Close the inlet of a vacuum pump for transport and storage. The customer removes this part and throws it away or keeps it for returns.

- Pump flange: 285 mm across, with a 213 mm opening and twelve 11 mm holes on a 260 mm circle. Use four of them, 90° apart, with M10 bolts and 18 mm washers.
- A rubber gasket, 0.8 mm thick when clamped, lies between this part and the flange.
- The inlet screen lies 8.5 mm below the flange face, and a wire clip round its edge 5.5 mm below. Neither may be touched.
- Assume that someone leans on the middle with 100 N.
- No vacuum: the pump ships at air pressure.
- It should not stick out past the flange, where it would catch on packing.
- 400 a year, at low cost.

With no vacuum to hold, a flat disc is enough. It must only be stiff enough that a hand cannot push it onto the screen. At 1.5 mm, 100 N in the middle bends it by about 0.53 × 100 × 106.5²/(70,000 × 1.5³) = 2.5 mm, taking the edge as free to tilt. The screen is 8.5 + 0.8 = 9.3 mm away. The clip is nearer, at 6.3 mm, but lies at the edge, where the sheet moves least.

The disc is 282 mm across, so its edge stays 1.5 mm inside the flange's. Four 11 mm holes match the flange's own, and the washers still lie fully on the sheet, 2 mm from its edge.

5052-H32 aluminium is light and does not rust in storage, so it needs no coating. The disc is laser-cut from sheet, with no bends and no tooling.

CAD program (OpenSCAD, mm):

```openscad
// Shipping cover.

$fn = 360;

INLET_R = 130; // ISO200F
COVER_BOLTS_N = 4;
COVER_BOLTS_START = 75;
CLEAR_M10 = 11;
COVER_R = 141;
COVER_T = 1.5;
eps = 0.01;

module clear_holes() {
    for (k = [0 : COVER_BOLTS_N - 1])
        rotate([0, 0, COVER_BOLTS_START + k * 360 / COVER_BOLTS_N])
            translate([INLET_R, 0, -eps])
                cylinder(d = CLEAR_M10, h = COVER_T + 2 * eps, $fn = 96);
}

difference() {
    cylinder(r = COVER_R, h = COVER_T);
    clear_holes();
}
```
